The cradle's floor ties its two side plates together and carries the racking drive. Origin: middle of the front face's lower edge; x right, y rearward, z up.

- Side plates: inner faces at x ±168; M5 bolts at (y,z) = (62,18), (296,18); M10 earth bolt at (107,18). A 25 mm cross shaft spans them at (216,31).
- Rear wall: from y 329.
- Switchboard: four M10 fixings at x ±132.5, y 75 and 250.
- Through the front at z 22: 17 mm crank at x −100.5, 6 mm rod at −45, 16 mm screw at 0, 5 × 10 slide at 30, 10 mm rod at 98.5.
- Fascia, 45 high: M5 at (x,z) = (−136,26), (136,17).
- Pressed 6 mm studs: (x,y) = (0,160), (−131,121), (−131,145).

A short circuit pushes 9.8 kN forward through the fixings, acting at z 200. Indoors, earthed; 20,000 a year.

The floor has to set the distance between two sides, let five controls through its front and pass 9.8 kN to four bolts. I fold it from one 3 mm sheet of S235. At 20,000 a year, stamping tools pay. Zinc plating keeps the earth joints conducting.

The front folds up into an apron 376 wide and 45.5 high, which backs the whole fascia. Two flanges on each side rise to 32 mm, with outer faces 336 apart, so the side plates bolt flat against them. They are interrupted from y 196 to 236, because the cross shaft would otherwise run through them; it has 7.5 mm on each side.

M5 threads are cut in the sheet itself, 3/0.8 = 3.75 turns, which saves loose nuts inside. Each M10 fixing takes 9.8/4 = 2.45 kN, or 2450/(10 × 3) = 82 MPa on the hole's edge in bare sheet. But the push acts 200 mm up, so it also tips the cradle about its front edge with 9.8 × 200 = 1960 N m, and pulls each rear fixing with 1,960,000 × 250/(2 × (250² + 75²)) = 3600 N. From the bolt's 20 mm washer to the flange are 22.5 mm; over a strip some 65 mm wide, even held level at both ends, the bare sheet would see 3600 × 22.5/2/(65 × 3²/6) = 415 MPa, against S235's 235, and bend. So each of these two has an 8 mm doubler of S235 on top, from x ±100 to ±160 and y 200 to 310, with the 11 mm hole through it. Welded on along its front, inner and rear edges, it bends with the sheet as one. Even the whole lever of 58 mm to the rear M5 bolt then gives 3600 × 58/(49 × 11²/6) = 211 MPa. The doublers' tops, at z 11, stay 7.5 mm under the cross shaft and 1.5 mm under the cranks on it. The two rear fixing screws must be 8 mm longer than the front ones. The controls' openings are 0.3 to 0.4 mm wider than what passes through them.

CAD program (FreeCAD, mm):

```python
"""Floor. The floor, with its apron and four flanges folded up, and a doubler welded on at each rear fixing."""

from math import sqrt
import FreeCAD as App
import Part
from FreeCAD import Vector

SIDES = (-1, 1)
RIGHT = Vector(1, 0, 0)
REAR = Vector(0, 1, 0)
UP = Vector(0, 0, 1)

SHEET, BEND = 3, 2.5
SIDE_IN = 168
APRON_HALF, APRON_TOP = 188, 45.5
FLOOR_BOLTS = [(62, 18), (296, 18)]
EARTH = (107, 18)
FIXING_HOLES = [(s * 132.5, y) for s in SIDES for y in (75, 250)]
DOUBLER_X, DOUBLER_Y, DOUBLER_T = (100, 160), (200, 310), 8
DRIVE_Z = 22
FASCIA_SCREWS = [(-136, 26), (136, 17)]
CRANK_X = -100.5
DIAL_X = -45
PADLOCK_X = 30
RELEASE_X = 98.5
ROD_D = 6
RACK_STUD_Y = 160
CASING_HALF = 142.5
EARTH_JAW = (-CASING_HALF - 1.5 * SHEET, 133)
JAW_STUDS = [(16, s * 12) for s in SIDES]


def bent(corner, along, width, height, way):
    """A strip that is bent up at this outer corner: width along the floor, height up, extruded by way."""
    outer = BEND + SHEET

    def at(u, v):
        return corner + along * u + UP * v

    def arc(start, radius, end):
        middle = outer - radius / sqrt(2)
        return Part.Arc(start, at(middle, middle), end).toShape()

    def line(start, end):
        return Part.LineSegment(start, end).toShape()

    section = Part.Wire([
        line(at(width, 0), at(outer, 0)),
        arc(at(outer, 0), outer, at(0, outer)),
        line(at(0, outer), at(0, height)),
        line(at(0, height), at(SHEET, height)),
        line(at(SHEET, height), at(SHEET, outer)),
        arc(at(SHEET, outer), BEND, at(outer, SHEET)),
        line(at(outer, SHEET), at(width, SHEET)),
        line(at(width, SHEET), at(width, 0)),
    ])
    return Part.Face(section).extrude(way)


def holes(centres, diameter, axis, start, end):
    """Cutters along an axis. Across X a centre is (y, z), across Y (x, z), across Z (x, y)."""
    cutters = []
    for u, v in centres:
        base, way = {
            "X": (Vector(start, u, v), RIGHT),
            "Y": (Vector(u, start, v), REAR),
            "Z": (Vector(u, v, start), UP),
        }[axis]
        cutters.append(Part.makeCylinder(diameter / 2, end - start, base, way))
    return cutters


flat = SIDE_IN - SHEET - BEND

# Apron
fold = bent(Vector(-APRON_HALF, 0, 0), REAR, 18, 8, RIGHT * (2 * APRON_HALF))
apron = Part.makeBox(2 * APRON_HALF, SHEET, APRON_TOP - 8, Vector(-APRON_HALF, 0, 8))
top_corners = [e for e in apron.Edges
               if abs(e.CenterOfMass.z - APRON_TOP) < 0.01 and abs(e.CenterOfMass.y - SHEET / 2) < 0.01]
apron = apron.makeFillet(4, top_corners)

# Floor and flanges
floor = Part.makeBox(2 * (flat - 2), 322 - 18, SHEET, Vector(2 - flat, 18, 0))
flanges = []
for s in SIDES:
    for y0, y1 in ((24, 196), (236, 316)):
        flanges.append(bent(Vector(s * SIDE_IN, y0, 0), RIGHT * -s, SIDE_IN - (flat - 3), 32, REAR * (y1 - y0)))

# Doublers: a short circuit's pull on the rear fixings would bend the bare sheet
doublers = []
for s in SIDES:
    corner = Vector(min(s * DOUBLER_X[0], s * DOUBLER_X[1]), DOUBLER_Y[0], SHEET)
    doublers.append(Part.makeBox(DOUBLER_X[1] - DOUBLER_X[0], DOUBLER_Y[1] - DOUBLER_Y[0], DOUBLER_T, corner))

# Slots and holes
cuts = []
for s in SIDES:
    cuts.append(Part.makeBox(182 - 177.5, SHEET + 2, 41 - 10, Vector(min(s * 177.5, s * 182), -1, 10)))
cuts += holes(FLOOR_BOLTS, 5, "X", -SIDE_IN - 1, SIDE_IN + 1)
cuts += holes([EARTH], 10.5, "X", -SIDE_IN - 1, SIDE_IN + 1)
cuts += holes(FIXING_HOLES, 11, "Z", -1, SHEET + DOUBLER_T + 1)
cuts += holes([(0, RACK_STUD_Y), *[(EARTH_JAW[0] + x, EARTH_JAW[1] + y) for x, y in JAW_STUDS]], 6, "Z", -1, SHEET + 1)
cuts += holes(FASCIA_SCREWS, 5, "Y", -1, SHEET + 1)
for x, diameter in ((CRANK_X, 17.3), (DIAL_X, ROD_D + 0.3), (0, 16.3), (RELEASE_X, 10.3)):
    cuts += holes([(x, DRIVE_Z)], diameter, "Y", -1, SHEET + 1)
cuts.append(Part.makeBox(5.4, SHEET + 2, 10.4, Vector(PADLOCK_X - 5.4 / 2, -1, DRIVE_Z - 10.4 / 2)))

part = fold.multiFuse([apron, floor, *flanges, *doublers]).removeSplitter()
result = part.cut(cuts).removeSplitter()
Part.show(result)
```
